Inside each glazed front door of a heated printer, a removable inner frame presses a 5 mm pane of 533 x 1176 mm and its two foam gaskets, each squeezed from 7 to 5 mm, against the door's outer shell, a tray measuring 638 x 1281 mm inside, whose window of 509 x 1152 mm is centred 4.5 mm above the tray's middle. Ten M5 bosses in the tray take the frame's screws: five down each side, 303 mm apart and 30 mm outside the window, the middle ones level with the window's middle. With the door shut, two 20 N magnets must grip the frame's back 49.5 and 1253.5 mm above the door's lower edge, an inductive switch must sense it 18 mm from the free edge at 1255.5 mm, and a seal's lip bears on it as close as 3 mm to the hinge edge of the 641 mm wide door. One design has to serve doors hung on the left and on the right, 4 mm is free behind it, the chamber reaches 70 °C, and 300 are needed a year.

Magnets need steel, and an inductive switch senses it from furthest away, so the frame is 1.5 mm DC01 sheet, laser-cut flat and powder-coated. Being flat and symmetrical from left to right, it fits either door.

At 637 x 1280 mm it has 0.5 mm of play all round in the tray. Its edge thus lies 2 mm from the door's edge, and the seal's lip at 3 mm still lands on it. The opening matches the shell's window, 509 x 1152 mm and 4.5 mm above the middle, so the frame laps the pane by 12 mm and can't be seen past it. The borders above and below, 59.5 and 68.5 mm, give the magnets and the switch full faces.

Ten 5.5 mm holes, five down each side at 303 mm spacing, spread the pressure along the gasket's sides. They lie 30 mm outside the window and so 18 mm outside the glass. The M5 button heads, 2.75 mm high, fit in the 4 mm behind.

The top and bottom borders need screws of their own. With the corner screws alone, 569 mm apart, the 1.5 mm sheet bows 1 mm under only about 1 kPa on the 12 mm lap. Sponge squeezed from 7 to 5 mm pushes back with some ten times that or more, so the gasket goes slack there and the frame bulges toward the magnets. Each of the two borders therefore has two more 5.5 mm holes, 95 mm either side of its middle and 30 mm outside the window. The bow goes with the fourth power of the span, so at a third of it, 190 mm, 10 kPa bows the sheet only 10/81, or about 0.1 mm. A single screw midway leaves 10/16, or about 0.6 mm, and the right-hand door's magnets grip close to the worst of it, 132.5 mm from the middle, so they hold that door out by as much, which takes most of the 1 mm by which the seal's lip is squeezed. The new screws' heads clear these magnets by 23 mm. The shell's designer is asked for four more M5 bosses to match, as high as the other ten.

The model, in CadQuery:

```python
"""Door frame."""

import cadquery as cq

WIDTH = 1600
SIDE = WIDTH / 2
T = 1.5
SEAM = 4
LEFT_POST, RIGHT_POST = 95, 215
BOSS_L = 15
CLEAR = {3: 3.4, 4: 4.5, 5: 5.5, 6: 6.6}  # clearance holes, ISO 273 medium
CASTOR_H = 77
CASTOR_PAD = (80, 30, 15)
FRAME_TOP = 1358
BASE_Z = CASTOR_H + CASTOR_PAD[2]
SKIN_Z0, SKIN_Z1 = BASE_Z - BOSS_L - T, FRAME_TOP + T
SKIN_H = SKIN_Z1 - SKIN_Z0
DOOR_SEAMS = (-SIDE + LEFT_POST, SIDE - RIGHT_POST)
DOOR_MID = sum(DOOR_SEAMS) / 2
DOOR_W = DOOR_MID - DOOR_SEAMS[0] - SEAM
STILE, WINDOW_Z, WINDOW_H = 66, 722, 1152
WINDOW_W = DOOR_W - 2 * STILE
DOOR_SCREW_MARGIN = 30

result = (
    cq.Workplane("XY")
    .box(DOOR_W - 2 * T - 1, SKIN_H - 2 * T - 1, T, centered=(True, True, False))
    .edges("|Z")
    .fillet(2)
    .faces(">Z")
    .workplane(origin=(0, WINDOW_Z - SKIN_Z0 - SKIN_H / 2, 0))
    .rect(WINDOW_W, WINDOW_H)
    .cutThruAll()
    .rarray(WINDOW_W + 2 * DOOR_SCREW_MARGIN, (WINDOW_H + 2 * DOOR_SCREW_MARGIN) / 4, 2, 5)
    .hole(CLEAR[5])
    .rarray((WINDOW_W + 2 * DOOR_SCREW_MARGIN) / 3, WINDOW_H + 2 * DOOR_SCREW_MARGIN, 2, 2)  # two more in the top and bottom borders
    .hole(CLEAR[5])
)
```
